- Closes the open ends of the two cross beams on an engine stand, hiding sawn edges and keeping dirt out.
- Beam: steel box tube, 50 × 75 mm outside with 5 mm corner radii, 44 × 69 mm inside with 2 mm radii.
- Room: measured from the tube's end, a caster's washer starts 20 mm in.
- Pushed in by hand or with a mallet after the beam is powder coated. It must stay in when knocked, despite spread in tube and coating.
- Meets oil, fuel and coolant.
- Four per stand, 12,000 a year.

At 12,000 a year an injection mould is the natural choice, and HDPE stands up to oil and gives enough to be driven in. The cap covers the tube's end, 50 × 75 mm and 3.5 thick, with its outer edge rounded.

A tight solid block would not follow the tube's tolerance. Instead a hollow skirt with a 1.3 mm wall goes in with 1.6 mm of play all round, and four fins round it do the gripping. They are 0.6 mm thick, 4 mm apart and broken at the corners, and they fold back as the plug goes in.

The tube's spread sets these sizes. EN 10219 allows ±0.5 mm on the 50 mm side, ±0.75 mm on the 75 mm side and ±10% on the wall, so the bore runs from 42.9 × 67.65 to 45.1 × 70.35 mm. Upright ribs, 0.8 mm oversize on a skirt with 0.6 mm of play, would not cover that. In the widest tube, at 44.8 × 69.8 mm, they would not touch, even with 0.1 mm of coating on each face; in the narrowest their tips, still 68.3 mm across after a 0.6 mm chamfer, would catch on the tube's end. Larger ribs would not do: to reach the widest bore they would have to be crushed by up to 1.35 mm a side in the narrowest, more than the 1.28 mm by which they would then stand out.

At 46 × 71 mm the fins grip in the widest bore, and the skirt's play leaves them 0.8 mm a side to fold into in the narrowest, coating included. They stand less than 3 mm out of the skirt, with 3.4 mm between them, so a folded fin does not reach the next. The mould needs two side slides to free them.

The skirt is 18 mm deep, 2 mm short of the washer. It has 0.6 degrees of draft inside and out, so the plug leaves the mould cleanly. The middle of the cap is hollowed to the skirt's wall, but its rim stays 3.5 mm thick and about 6 mm wide: it cools last, sets the moulding time and may sink a little.

The part in FreeCAD (millimetres):

```python
"""End plug. A flat cap on a thin skirt whose fins fold back and grip the tube."""

import math

import FreeCAD as App
import Part
from FreeCAD import Vector

TUBE_W, TUBE_H, TUBE_R = 50, 75, 5
TUBE_WALL = 3
PLUG_T = 3.5
PLUG_DEPTH, PLUG_WALL, PLUG_PLAY = 18, 1.3, 1.6
FINS, FIN_T, FIN_PITCH, FIN_BITE = 4, 0.6, 4, 2
FIN_BREAK = 8  # the fins stop this far from the bore's corners, so that each side folds by itself

w, h, inset = TUBE_W - 2 * TUBE_WALL, TUBE_H - 2 * TUBE_WALL, PLUG_PLAY + PLUG_WALL


def tapered_block(width, height, radius, length, taper):
    """Rounded rectangle on z = 0 that narrows upwards, with a quarter cone at each corner."""
    d = length * math.tan(math.radians(taper))
    x, y = width / 2, height / 2
    cx, cy = x - radius, y - radius

    across = Part.makePolygon([
        Vector(-x, -cy, 0),
        Vector(x, -cy, 0),
        Vector(x - d, -cy, length),
        Vector(d - x, -cy, length),
        Vector(-x, -cy, 0),
    ])
    along = Part.makePolygon([
        Vector(-cx, -y, 0),
        Vector(-cx, y, 0),
        Vector(-cx, y - d, length),
        Vector(-cx, d - y, length),
        Vector(-cx, -y, 0),
    ])
    parts = [
        Part.Face(across).extrude(Vector(0, 2 * cy, 0)),
        Part.Face(along).extrude(Vector(2 * cx, 0, 0)),
    ]
    for px, py, turn in ((cx, cy, 0), (-cx, cy, 90), (-cx, -cy, 180), (cx, -cy, 270)):
        corner = Part.makeCone(radius, radius - d, length, Vector(0, 0, 0), Vector(0, 0, 1), 90)
        corner.Placement = App.Placement(Vector(px, py, 0), App.Rotation(Vector(0, 0, 1), turn))
        parts.append(corner)
    return parts[0].multiFuse(parts[1:]).removeSplitter()


def fillet_top(shape, radius):
    top = max(shape.Faces, key=lambda face: face.CenterOfMass.z)
    return shape.makeFillet(radius, top.Edges)


fins = []
for i in range(1, FINS + 1):
    z = -FIN_PITCH * i - FIN_T / 2
    for fin_w, fin_h in (
        (w + FIN_BITE, h - 2 * FIN_BREAK),
        (w - 2 * FIN_BREAK, h + FIN_BITE),
    ):
        fins.append(Part.makeBox(fin_w, fin_h, FIN_T, Vector(-fin_w / 2, -fin_h / 2, z)))

cap = fillet_top(tapered_block(TUBE_W, TUBE_H, TUBE_R, PLUG_T, 2), 1.5)

skirt = tapered_block(w - 2 * PLUG_PLAY, h - 2 * PLUG_PLAY, TUBE_R, PLUG_DEPTH, 0.6)
skirt = skirt.rotated(Vector(0, 0, 0), Vector(1, 0, 0), 180)

hollow = tapered_block(
    w - 2 * inset,
    h - 2 * inset,
    TUBE_R - PLUG_WALL,
    PLUG_DEPTH + PLUG_T - PLUG_WALL,
    0.6,
)
hollow = fillet_top(hollow, 1).translated(Vector(0, 0, -PLUG_DEPTH))

result = cap.multiFuse([skirt] + fins).cut(hollow).removeSplitter()
Part.show(result)
```
